The left side of an open rack carries the rims of 25 wafers, 200 mm across, through 300 °C ovens and stops them at the rear; the rack also stands mouth up. From the mouth (x), middle (y) and stage (z): wafer centres x 102, y 0; slots from z 23.4, pitch 6.39, within 0.1. Two cross plates butt at y 91.25; their tongues reach y 100.7 from x 42 to 124, ends sloped 55° and rounded 5 and 16, at z 188.2 to 193.7 and 0.3 to 7.8. M3 screws hold each at x 57 and 109, y 96.75; the upper lifts with 50 N. Behind x 135 the upper plate narrows 27° a side. Two 4.02 dowels, knurled on the pressed end, at y 99, z 8 and 192.2 stand 5 proud of the front. A V-shaped ridge 20 wide, 5 high, locates the rear edge at z 100. Air must pass. 400 a year.

Slot height matters most, so the wall stands on the stage itself and all 25 grooves are milled from that foot. Stress-relieved 7075 plate, hard anodised, bears the oven, though it softens.

Groove bottoms at y 101.25 leave the wafer 1.25 mm. The grooves are 2 mm high there and flare at 7 degrees, so the wafer rests on its edge. At the rear they turn in at 35 degrees to stop it; a 60 mm bend lets a disc cutter follow.

The wall turns in at 27 degrees beside the upper plate and ends in a 5 mm rail, notched 21 mm wide for the ridge. A 14 x 115 mm slot lets air through.

The upper tongue gets a closed mortise, whose lip would catch the plate if its screws were lost. The lower one gets an open rebate. The upper tapped holes stop 7.7 mm down, about 2 mm short of the top groove. The dowels are pressed into 4 mm holes, 8 mm deep; their knurls hold them when the wall is hot and soft.

The model, in FreeCAD:

```python
"""Left wall."""

import math
import FreeCAD as App
import Part
from FreeCAD import Vector

LENGTH = 221
WIDTH = 218
WAFER_X = 102
SLOTS, PITCH, FIRST_SLOT = 25, 6.39, 23.4
SLOT_SPAN, GROOVE_DEPTH, GROOVE_W = 202.5, 10, 2  # groove bottoms are flat, not round
FLANK, TIP_R, TIP_OVER = 7, 1, 0.05  # the grooves flare from their bottoms to round tips; a wafer lies on its edge
LEAD_IN, LEAD_OVER = 4, 1  # chamfer on the teeth at the mouth
STOP_ANGLE, STOP_BEND_R, STOP_END_Y = 35, 60, 64  # the groove bottoms close in and stop the wafer
PIN_D = 4
PIN_PROUD = 5
PIN_Y = 99
PIN_INSET = 8
PIN_SEAT = 8
SEAT_MOUTH = 4.5
WALL_L, WALL_H = LENGTH - PIN_PROUD, 2 * FIRST_SLOT + (SLOTS - 1) * PITCH
GROOVE_Y = SLOT_SPAN / 2
INNER_Y, OUTER_Y = GROOVE_Y - GROOVE_DEPTH, WIDTH / 2
FLANGE_T, FLANGE_CORNER, FLANGE_CORNER_R, EDGE_R = 4, 8, 8, 1.5
TAPER_X, TAPER_R, KNEE_X, KNEE_Y = 100, 150, 132, 104  # the outer face eases in toward the knee
SLANT, SLANT_T, BEND_R = 27, 10, 8  # angle, thickness and inner radius of the part behind the knee
SHOULDER_Y, SHOULDER_R, ROOT_X, ROOT_R = 77, 15, 190, 2  # the slant rolls down onto the rail
RAIL_Y, RAIL_T, RAIL_H, RAIL_R = 67, 5, 193, 2
STEP_X, STEP_R = 188, 3  # the top edge drops to the rail
NOTCH_W, NOTCH_DEPTH = 21, 6
BAND_H, RECESS_DEPTH, RECESS_R = 10.5, 3, 2
RECESS_X, RECESS_Z = (33, 105), (21, 177)
LABEL_X, LABEL_Z, BORDER_W, BORDER_DEPTH, CORNER_R = (5, 28), (17, 77), 1.5, 1.5, 1.5
VENT_X, VENT_H, VENT_R = (138.5, 152.5), 115, 5
PATCH_X, PATCH_L, PATCH_Z, PATCH_DEPTH = (49.5, 105), 15, (6, 10), 0.5
TENON_X, TENON_L, TENON_ANGLE, TENON_R, TENON_ROOT_R = (42, 124), 9.5, 55, 16, 5
PLAY = 0.2
SCREW_X, SCREW_INSET = (57, 109), 5.5
TOP_T = 5.5
LIP_T = 6.5
TOP_Z = WALL_H - LIP_T
MORTISE_Z = TOP_Z - TOP_T
HBAR_FRONT = 38
TOE_Y = 84
HBAR_REAR = 128
TENON_T = 7.5
HBAR_LIFT = 0.3  # clear of the stage, so that the feet of the walls alone set the slots' height
REBATE_Z = HBAR_LIFT + TENON_T
TAP_DRILL = {3: 2.5, 4: 3.3}
COUNTERBORE = {3: 7.4, 4: 9.5}
TAPPED, TOP_TAPPED = (10, 11.5), (6.7, 7.7)  # depths of thread and drilled hole
SLOT_Z = [FIRST_SLOT + i * PITCH for i in range(SLOTS)]
PIN_Z = (PIN_INSET, WALL_H - PIN_INSET)
SCREW_Y = INNER_Y + SCREW_INSET


def slant_x(y, depth=0):
    """Where the wall's slanted outer face, or a plane so deep under it, passes y."""
    slant = math.radians(SLANT)
    return KNEE_X + (KNEE_Y - y) / math.tan(slant) - depth / math.sin(slant)


def stop_x(y):
    """Where the groove bottom of the wafer stop passes y; it is as far from the seated wafer as those at the sides."""
    angle = math.radians(STOP_ANGLE)
    return WAFER_X + (GROOVE_Y - y * math.cos(angle)) / math.sin(angle)


def oblong(u, v, radius, growth=0):
    """The corners of a rectangle that is grown on all sides."""
    u, v, radius = (u[0] - growth, u[1] + growth), (v[0] - growth, v[1] + growth), radius + growth
    return [(u[0], v[0], radius), (u[1], v[0], radius), (u[1], v[1], radius), (u[0], v[1], radius)]


def about(middle, size):
    return middle - size / 2, middle + size / 2


def both_sides(half):
    return [(x, -y, radius) for x, y, radius in half] + half[::-1]


def tenon(play):
    """The corners of a mortise, or of the tenon that has so much play in it."""
    angle = math.radians(TENON_ANGLE)
    inset, length = play / math.sin(angle), TENON_L - play
    front, rear, run = TENON_X[0] + inset, TENON_X[1] - inset, length / math.tan(angle)
    return [(front, INNER_Y, TENON_ROOT_R), (front + run, INNER_Y + length, TENON_R),
            (rear - run, INNER_Y + length, TENON_R), (rear, INNER_Y, TENON_ROOT_R)]


OUTER_FACE = [(0, OUTER_Y, 0), (TAPER_X, OUTER_Y, TAPER_R), (KNEE_X, KNEE_Y, 0),
              (slant_x(SHOULDER_Y), SHOULDER_Y, SHOULDER_R), (ROOT_X, RAIL_Y + RAIL_T, ROOT_R),
              (WALL_L, RAIL_Y + RAIL_T, 0)]
INNER_FACE = [(0, INNER_Y, 0), (slant_x(INNER_Y, SLANT_T), INNER_Y, BEND_R),
              (slant_x(RAIL_Y, SLANT_T), RAIL_Y, 0), (WALL_L, RAIL_Y, 0)]
GROOVE_PATH = [(-1, GROOVE_Y, 0), (stop_x(GROOVE_Y), GROOVE_Y, STOP_BEND_R), (stop_x(STOP_END_Y), STOP_END_Y, 0)]
MORTISE = [(HBAR_FRONT, TOE_Y, 0), (HBAR_FRONT, INNER_Y, 0), *tenon(0), (HBAR_REAR, INNER_Y, 0), (HBAR_REAR, TOE_Y, 0)]
MIDDLE_Z = WALL_H / 2
SIDE_OUTLINE = [(0, 0, 0), (WALL_L, 0, RAIL_R), (WALL_L, MIDDLE_Z - NOTCH_W / 2, 0),
                (WALL_L - NOTCH_DEPTH, MIDDLE_Z, STEP_R), (WALL_L, MIDDLE_Z + NOTCH_W / 2, 0),
                (WALL_L, RAIL_H, RAIL_R), (STEP_X, RAIL_H, STEP_R), (STEP_X, WALL_H, STEP_R), (0, WALL_H, 0)]
FLOOR_Y = OUTER_Y - RECESS_DEPTH
BAND_X = (FLANGE_T + RECESS_DEPTH, KNEE_X)
FLOORS = [(RECESS_X, RECESS_Z), *[(BAND_X, about(z, 2 * BAND_H)) for z in (0, WALL_H)]]
LABEL = oblong(LABEL_X, LABEL_Z, RECESS_R)
LABEL_FIELD = oblong(LABEL_X, LABEL_Z, RECESS_R, -BORDER_W)
VENT = oblong(VENT_X, about(MIDDLE_Z, VENT_H), VENT_R)
PATCHES = [oblong(about(x, PATCH_L), PATCH_Z, CORNER_R) for x in PATCH_X]
FLANGE_OUTLINE = [(INNER_Y, 0, 0), (FLOOR_Y, 0, 0), (OUTER_Y, FLANGE_CORNER, FLANGE_CORNER_R),
                  (OUTER_Y, WALL_H - FLANGE_CORNER, FLANGE_CORNER_R),
                  (OUTER_Y - FLANGE_CORNER, WALL_H, 0), (INNER_Y, WALL_H, 0)]
TIP_Y = INNER_Y - TIP_OVER
TIP_Z = GROOVE_W / 2 + (GROOVE_DEPTH + TIP_OVER) * math.tan(math.radians(FLANK))
GROOVE = both_sides([(GROOVE_Y, GROOVE_W / 2, 0), (TIP_Y, TIP_Z, TIP_R),
                     *[(y, PITCH / 2 - TIP_OVER, 0) for y in (TIP_Y, TIP_Y - 1)]])


def outline(corners, closed=True):
    """A wire in XY through the corners, rounded at those that have a radius."""
    points = [Vector(u, v, 0) for u, v, radius in corners]
    bends = []
    for i, corner in enumerate(points):
        radius = corners[i][2]
        if radius:
            back = (points[i - 1] - corner).normalize()
            ahead = (points[(i + 1) % len(points)] - corner).normalize()
            half = back.getAngle(ahead) / 2
            reach = radius / math.tan(half)
            middle = corner + (back + ahead).normalize() * (radius / math.sin(half) - radius)
            bends.append((corner + back * reach, middle, corner + ahead * reach))
        else:
            bends.append((corner, corner, corner))
    edges = []
    for i, (start, middle, end) in enumerate(bends):
        if corners[i][2]:
            edges.append(Part.Arc(start, middle, end).toShape())
        if closed or i < len(bends) - 1:
            following = bends[(i + 1) % len(bends)][0]
            if end.distanceToPoint(following) > 1e-6:
                edges.append(Part.LineSegment(end, following).toShape())
    return Part.Wire(edges)


def side_plane(y):
    """A sketch plane at y that looks toward -y."""
    return App.Placement(Vector(0, y, 0), App.Rotation(Vector(1, 0, 0), 90))


def front_plane(x):
    """A sketch plane at x that looks toward +x, with its axes along y and z."""
    return App.Placement(Vector(x, 0, 0), App.Rotation(Vector(1, 1, 1), 120))


def prism(corners, height, plane=App.Placement()):
    solid = Part.Face(outline(corners)).extrude(Vector(0, 0, height))
    return solid.transformed(plane.toMatrix())


def sloped(u, v, radius, height, growth, plane):
    """A solid on an oblong that grows on all sides over its height."""
    base = outline(oblong(u, v, radius))
    top = outline(oblong(u, v, radius, growth)).translated(Vector(0, 0, height))
    return Part.makeLoft([base, top], True, True).transformed(plane.toMatrix())


def groove():
    """The room of one flared wafer groove, about z = 0."""
    sweep = Part.BRepOffsetAPI.MakePipeShell(outline(GROOVE_PATH, closed=False))
    sweep.setTrihedronMode(Vector(0, 0, 0), Vector(1, 0, 0))  # the profile faces x all along the path
    sweep.add(outline(GROOVE).transformed(front_plane(GROOVE_PATH[0][0]).toMatrix()))
    sweep.build()
    sweep.makeSolid()
    return sweep.shape()


def tapped_hole(thread, depths, base, direction):
    threaded, drilled = [Part.makeCylinder(diameter / 2, depth, base, direction)
                         for diameter, depth in zip((thread, TAP_DRILL[thread]), depths)]
    return threaded.fuse(drilled).removeSplitter()


def wall(hole_d, mouth_d, hole_depth):
    """A grooved wall at +y, with two holes in its front face."""
    part = prism(INNER_FACE + OUTER_FACE[::-1], WALL_H)
    # Rear rail with its locating notch, and the vent
    part = part.common(prism(SIDE_OUTLINE, OUTER_Y, side_plane(OUTER_Y)))
    part = part.cut(prism(VENT, OUTER_Y, side_plane(OUTER_Y)))
    # Cut corners and round edges of the front flange
    blank = prism(oblong((INNER_Y, OUTER_Y), (0, WALL_H), 0), BAND_X[0], front_plane(0))
    part = part.cut(blank.cut(prism(FLANGE_OUTLINE, BAND_X[0], front_plane(0))))
    part = part.makeFillet(EDGE_R, [e for e in part.Edges if e.BoundBox.XMax < 0.01])
    # Recess and end bands with sloped sides, a groove round the label field, two flats in the lower band
    part = part.cut([sloped(u, v, RECESS_R, -RECESS_DEPTH, RECESS_DEPTH, side_plane(FLOOR_Y)) for u, v in FLOORS])
    border = prism(LABEL, BORDER_DEPTH, side_plane(OUTER_Y))
    part = part.cut(border.cut(prism(LABEL_FIELD, BORDER_DEPTH, side_plane(OUTER_Y))))
    part = part.cut([prism(patch, PATCH_DEPTH, side_plane(FLOOR_Y)) for patch in PATCHES])
    # Wafer grooves, and the lead-in on the teeth between them
    room = groove()
    part = part.cut([room.translated(Vector(0, 0, z)) for z in SLOT_Z])
    lead_r, lead_run = LEAD_IN + LEAD_OVER, LEAD_IN + LEAD_OVER / 2
    part = part.cut(sloped(about(INNER_Y - LEAD_OVER, 2 * lead_r),
                           about(MIDDLE_Z, SLOT_Z[-1] - FIRST_SLOT + 2 * lead_r),
                           lead_r, lead_run, -lead_run, front_plane(0)))
    # Mortise for the top plate, rebate for the H-bar, and their screw holes
    for z, height in ((MORTISE_Z, TOP_T + PLAY), (0, REBATE_Z)):
        part = part.cut(prism(MORTISE, height).translated(Vector(0, 0, z)))
    for x in SCREW_X:
        part = part.cut(Part.makeCylinder(COUNTERBORE[3] / 2, LIP_T, Vector(x, SCREW_Y, TOP_Z)))
        part = part.cut(tapped_hole(3, TOP_TAPPED, Vector(x, SCREW_Y, MORTISE_Z), Vector(0, 0, -1)))
        part = part.cut(tapped_hole(3, TAPPED, Vector(x, SCREW_Y, REBATE_Z), Vector(0, 0, 1)))
    # Transfer holes
    for z in PIN_Z:
        mouth = Vector(0, PIN_Y, z)
        part = part.cut(Part.makeCylinder(hole_d / 2, hole_depth, mouth, Vector(1, 0, 0)))
        part = part.cut(Part.makeCone(mouth_d / 2, 0, mouth_d / 2, mouth, Vector(1, 0, 0)))
    return part


result = wall(PIN_D, SEAT_MOUTH, PIN_SEAT)
Part.show(result)
```
